An operator's handle is bolted to an aluminium profile and slides up and down together with it. A rubber pad 25 mm in diameter, which doesn't slide with them, locks the handle by pressing on this part with 1,300 N. The part is fixed along one face of the profile, which is 40 mm wide with an 8 mm T-slot down its middle; M5 slot nuts fit anywhere in it.

As the handle moves, the part passes the pad, whose centre gets as far as 355 mm to each side of the part's middle, and it may press at any point. The operator should also be able to read the handle's height, in steps of 10 mm, and set it again. Hands come near it all day. Two a year.

The part is brake track and ruler in one. The pad's edge reaches 355 + 12.5 = 367.5 mm from the middle, so the two countersunk M5 screws go at 380 mm, just out of its way, and the strip is 870 mm long.

Steel spares the soft profile from the pad, and it bridges the open slot. S235 flat, 5 mm thick, lets the screw heads sink in fully with metal left beneath. It is 24 mm wide, about the pad's own width.

The outline is laser-cut. The scale is milled into the face: lines 2.5 mm wide and 1 mm deep, every 10 mm, left out only at the two screws. Milled lines outlast printed ones under a rubbing pad. The 83 lines are all alike, and without figures the operator would have to count dozens of them to read a height. So every 100 mm a figure from 0 to 8, 5 mm high, is milled with a 1 mm cutter in the 7.5 mm between its line and the next one up, which leaves nine lines to count at most. The figures count up from the top downward, because the strip rises with the handle past a lock that stays put. Each stands above its line, so that it still shows when the line meets the lock's upper edge. The strip is within reach of hands, so its edges are deburred after milling.

The model, in build123d:

```python
"""Scale strip."""

from functools import cache
from build123d import *

CLEAR = {4: 4.5, 5: 5.5, 6: 6.6, 8: 9, 10: 11, 12: 13.5, 16: 18, 24: 26}
SUNK = 2.24  # ISO 10642 head, in screw diameters
STRIP = (24, 870, 5)
STRIP_HOLES = 760
TICK = (2.5, 1, 10)
FIGURE = (100, 2, 1)  # pitch, step between a figure's corners, cutter
# The cutter's way through each figure from 0 to 8: corners 0 and 1 are at the top, 2 and 3 halfway, 4 and 5 at the foot
FIGURES = ["01540", "15", "013245", "0132354", "02315", "102354", "104532", "015", "0154023"]
UNDER = (Align.CENTER, Align.CENTER, Align.MAX)


def pair(dx=0, dy=0):
    return [Pos(-dx / 2, -dy / 2), Pos(dx / 2, dy / 2)]


def blank(size, r=0):
    """A rectangle about the origin, with corners of radius r."""
    with BuildSketch() as sketch:
        RectangleRounded(*size[:2], r) if r else Rectangle(*size[:2])
    return sketch.sketch


def countersink(d):
    CounterSinkHole(CLEAR[d] / 2, SUNK * d / 2, counter_sink_angle=90)


TICKS = [(k - 42) * TICK[2] for k in range(85) if abs(abs(k - 42) * TICK[2] - STRIP_HOLES / 2) > 5]


@cache
def make_scale_strip():
    with BuildPart() as strip:
        extrude(blank(STRIP), STRIP[2])
        with Locations([(0, y, STRIP[2]) for y in TICKS]):
            Box(STRIP[0], TICK[0], TICK[1], align=UNDER, mode=Mode.SUBTRACT)
        pitch, step, cutter = FIGURE
        with BuildSketch(Plane.XY.offset(STRIP[2])):
            for n, path in enumerate(FIGURES):
                middle = (4 - n) * pitch + TICK[2] / 2  # y is upward, and each figure stands above its line
                points = [((int(c) % 2 - 0.5) * step, middle + (1 - int(c) // 2) * step) for c in path]
                for (x1, y1), (x2, y2) in zip(points, points[1:]):
                    with Locations(((x1 + x2) / 2, (y1 + y2) / 2)):
                        Rectangle(abs(x2 - x1) + cutter, abs(y2 - y1) + cutter)  # the cutter leaves the corners round
        extrude(amount=-TICK[1], mode=Mode.SUBTRACT)
        with Locations([Pos(0, 0, STRIP[2]) * at for at in pair(0, STRIP_HOLES)]):
            countersink(5)
    return strip.part


result = make_scale_strip()
```
